This cover closes the top of an indoor equipment cabinet to IP20 and lets power cords from an overhead tray in at the rear; 800 are needed a year. It rests on two ledges, which reach from 25 to 52 mm inside the frame's front and rear faces, 996 mm apart, and have pilot holes for 4.2 mm tapping screws at 200 mm either side of the middle and 43 mm from those faces; the side beams are 540 mm apart, the ledges stop 18 mm short of each, and the equipment's top is 21 mm below the ledges, but for its rear cover: this sheet, 483 mm wide and 908 mm behind the front face, rises to 4 mm below them. The cords need a passage 300 mm wide and about 60 mm deep in the middle of the rear edge, where the ledge is interrupted. A brush strip 300 mm long, stuck on the cover along the passage's front edge, closes it round the cords with bristles of 58 mm. The cover must come off with the cords in place and be earthed through its screws.

The cover spans 892 mm between the ledges and carries only itself, so thin sheet will do if its edges are folded. A flat 1.2 mm sheet would sag 5 × 0.05 × 892⁴ / (384 × 210,000 × 77) = 25 mm under its own weight. Two side flanges 15 mm deep raise the second moment of area from 77 to about 2,400 mm⁴, and the sag along them falls below 1 mm. They hang past the ledges' ends, with about 16 mm to spare, and end 13.8 mm under the ledges' level, 7 mm above the equipment and 26 mm outside its rear cover.

It is laser-cut from DC01, folded and powder-coated. At 538 mm wide it leaves 1 mm at each side beam. At 936 mm long it lies 22 mm deep on each ledge.

The cord opening is a notch 300 mm wide and 55 mm deep that is open to the rear edge. The cover can therefore be raised and drawn forward off the cords without unplugging them. By itself the notch would let through the 12.5 mm ball that IP20 keeps out, and bristles yield to a push, so the brush strip can't be counted on to stop it. What keeps ball and finger from the equipment is its rear cover: the notch lies wholly behind this sheet, the gap above it is 4 mm, and it reaches (483 − 300) / 2 = 91 mm past the notch at each side, further than the 80 mm test finger. Rear cover and brush strip must both be on before the cabinet is used. Four 4.5 mm holes take the screws, whose threads cut into the ledges for the earth contact; under their heads the cover must be left bare of paint.

CAD program (OpenSCAD, mm):

```openscad
// Roof. The origin is in the middle of its underside, level with the ledges' top; y runs to the rear.
// ROOF_SCREW_Y and CORD_SLOT_Y are counted from the frame's front face.

$fn = 96;

DEPTH = 996;
MID_Y = DEPTH / 2;
ROOF_T = 1.2;
ROOF_HALF = [269, 468];
ROOF_FLANGE = 15;
ROOF_SCREW_X = 200;
ROOF_SCREW_Y = 43;
CORD_SLOT_W = 300;
CORD_SLOT_Y = 911;
CLEAR_4 = 4.5;
eps = 0.01;

x = ROOF_HALF[0];
y = ROOF_HALF[1];

// Rectangle about the vertical axis, with its two top corners rounded.
module rounded_top(half, bottom, top, r) {
    hull() {
        for (side = [-1, 1])
            translate([side * (half - r), top - r]) circle(r);
        translate([-half, bottom]) square([2 * half, top - r - bottom]);
    }
}

// Section of bent sheet, with an inside radius of ROOF_T.
module section() {
    tip = ROOF_T - ROOF_FLANGE;
    difference() {
        rounded_top(x, tip, ROOF_T, 2 * ROOF_T);
        rounded_top(x - ROOF_T, tip - 1, 0, ROOF_T);
    }
}

difference() {
    rotate([90, 0, 0])
        linear_extrude(2 * y, center = true) section();

    for (u = [-1, 1], v = [-1, 1])
        translate([u * ROOF_SCREW_X, v * (MID_Y - ROOF_SCREW_Y), -eps])
            cylinder(d = CLEAR_4, h = ROOF_T + 2 * eps);

    translate([-CORD_SLOT_W / 2, CORD_SLOT_Y - MID_Y, -eps])
        cube([CORD_SLOT_W, y - (CORD_SLOT_Y - MID_Y) + eps, ROOF_T + 2 * eps]);
}
```
